Design the cushion for a round dining-chair seat. It sits on a flat plywood board 418 mm across; measure heights from the board's top. Six nut flanges, each 19 mm across, stand 1.3 mm proud of the board about 175 mm from its centre. Four 10 mm air holes pass through the board 70 mm from the centre.

A sewn cloth cover is pulled tight over cushion and board. It should lie smooth, without hollows. The cushion must not stand out past the board, since the legs of a stacked chair pass close to the rim. Its top should be 35 to 50 mm up, to suit the table.

Sitters weigh up to 110 kg, for hours at a time. Stacked chairs rest their frames on the middle of the seat. Yearly need: 800.

Spread over the whole cushion, 110 kg is 1,080 N on 0.136 m², about 8 kPa. Flexible polyurethane foam of about 50 kg/m³ is the starting point; its firmness has to be settled by sitting on samples.

The cushion is 416 mm across, 1 mm inside the board's edge all round, and 42 mm thick in the middle. The top is flat out to a radius of 70 mm and then falls 6 mm towards the rim. This slight crown keeps the tight cloth in contact with the foam and leaves no hollow. A 19 mm rounding at the upper edge lets the cover turn down without a crease and softens the edge under the thighs.

Crown and rounding would be slow to cut by hand on 800 cushions, so the foam is moulded. All the shape is on one side, so the mould is a plain bowl with a flat lid. The flat base is glued to the board and gives way over the nut flanges.

CAD program (CadQuery, mm):

```python
"""Seat foam. Z = 0 is the underside of the 12 mm board, so the board's top, the brief's datum, is at z = 12."""

import math

import cadquery as cq

SEAT_D, SEAT_FOAM, SEAT_EDGE = 416, 42, 19  # of the foam, inside the cloth
CROWN, CROWN_FLAT_R = 6, 70
BOARD_T = 12
SEAT_TOP = BOARD_T + SEAT_FOAM

rim = SEAT_D / 2

# the crown's arc leaves the flat level and would meet the rim CROWN below the top
crown_r = ((rim - CROWN_FLAT_R) ** 2 + CROWN**2) / (2 * CROWN)
crown_z = SEAT_TOP - crown_r

# the rounded edge touches both the rim and the crown
edge_x = rim - SEAT_EDGE
edge_z = crown_z + math.sqrt((crown_r - SEAT_EDGE) ** 2 - (edge_x - CROWN_FLAT_R) ** 2)
reach = crown_r / (crown_r - SEAT_EDGE)
edge_end = (
    CROWN_FLAT_R + (edge_x - CROWN_FLAT_R) * reach,
    crown_z + (edge_z - crown_z) * reach,
)

foam = (
    cq.Workplane("XZ")
    .moveTo(0, BOARD_T)
    .lineTo(rim, BOARD_T)
    .lineTo(rim, edge_z)
    .tangentArcPoint(edge_end, relative=False)
    .tangentArcPoint((CROWN_FLAT_R, SEAT_TOP), relative=False)
    .lineTo(0, SEAT_TOP)
    .close()
    .revolve(360, (0, 0, 0), (0, 1, 0))
)

result = foam
```
